A robot must stop before a downward step. Four infrared sensors inside its base cover watch the floor, and each needs a holder. Take the centre of the sensor's seat as the origin.
- The seat is 135 mm above the floor. The sensor looks outward and 20 degrees down.
- The sensor weighs 8 g. It has an M12 barrel 20 mm long, a 15 mm bezel and a thin nut, 16 mm across flats.
- A steel floor plate, 5 mm thick, has its top 47 mm below the origin and its edge 12 mm inboard of it. It may be tapped.
- The base cover's inside is 8 mm outboard of the origin.
- The aim must survive kicks against the base and bumps at sills: one degree moves the spot on the floor by about 20 mm.
- Indoors, with damp air from mopping.
- Needed: 400 a year.

The plate ends before the sensor's seat, so the holder must stand on the plate and lean out over its edge. A single bend does both jobs. The leaf leans 20 degrees from upright, which sets the sensor square to it and pointing 20 degrees down without wedges.

I laser cut it from 2 mm DC01, bend it once with a 2 mm inner radius and zinc plate it against damp. At 28 mm wide it leaves a good margin beside the 12.3 mm sensor hole. The bend line lies 18 mm inboard of the seat, safely on the plate.

The foot runs 19 mm inward. Two M3 screws 16 mm apart hold it, because one alone would let the aim turn. They sit 12 mm behind the bend line, so their heads stay clear of the bend.

The part in OpenSCAD (millimetres):

```openscad
/*
Drop bracket. Its leaf leans outward, so that the sensor looks down at the floor ahead.

The origin lies on the floor plate's top, at the bend line; x points outward and z up. The centre of the sensor's seat is at (17.8, 0, 47).
*/

$fn = 96;
eps = 0.01;

SIDES = [1, -1];  // the bracket's two sides, along y
CLEAR_3 = 3.4;  // clearance hole
WALL = 3;  // the base cover's; here it only sets the length of a hole's cutter

CASTOR_H = 83;
CHASSIS_T = 5;
FLOOR_Z = CASTOR_H + CHASSIS_T;
STRAP_T = 2;
DROP_D = 12;
DROP_Z = 135;
DROP_TILT = 20;
DROP_BRACKET_W = 28;
DROP_FOOT = 19;
DROP_RIM = 11;
DROP_HOLES = [for (way = SIDES) [-12, way * 8]];
DROP_RUN = (DROP_Z - FLOOR_Z - STRAP_T / 2) * tan(DROP_TILT) + STRAP_T / 2 / cos(DROP_TILT);  // from the bracket's bend out to the sensor
DROP_LEAF = (DROP_Z - FLOOR_Z - STRAP_T / 2) / cos(DROP_TILT) + STRAP_T / 2 * tan(DROP_TILT) + DROP_RIM;
BEND_R = 1.5 * STRAP_T;  // at the middle of the strap's thickness

function on_circle(r, angles) = [for (a = angles) r * [cos(a), sin(a)]];

// The bent strap from the side, x outward and y up
module strap() {
    bend = 90 - DROP_TILT;
    steps = 24;
    centre = [-BEND_R * tan(bend / 2), STRAP_T / 2 + BEND_R];
    tip = [0, STRAP_T / 2] + DROP_LEAF * [cos(bend), sin(bend)];
    half = STRAP_T / 2 * [sin(bend), -cos(bend)];  // from the leaf's middle to its outer face
    angles = [for (i = [0:steps]) -90 + bend * i / steps];
    back = [for (i = [steps:-1:0]) angles[i]];

    polygon([
        [-DROP_FOOT, 0],
        for (p = on_circle(BEND_R + STRAP_T / 2, angles)) centre + p,
        tip + half,
        tip - half,
        for (p = on_circle(BEND_R - STRAP_T / 2, back)) centre + p,
        [-DROP_FOOT, STRAP_T]
    ]);
}

difference() {
    rotate([90, 0, 0])
        linear_extrude(DROP_BRACKET_W, center = true)
            strap();

    for (p = DROP_HOLES)
        translate([p[0], p[1], -eps])
            cylinder(d = CLEAR_3, h = STRAP_T + 2 * eps);

    // the sensor's hole, square to the leaf
    translate([DROP_RUN, 0, DROP_Z - FLOOR_Z])
        rotate([0, 90 + DROP_TILT, 0])
            cylinder(d = DROP_D + 0.3, h = 4 * WALL, center = true);
}
```
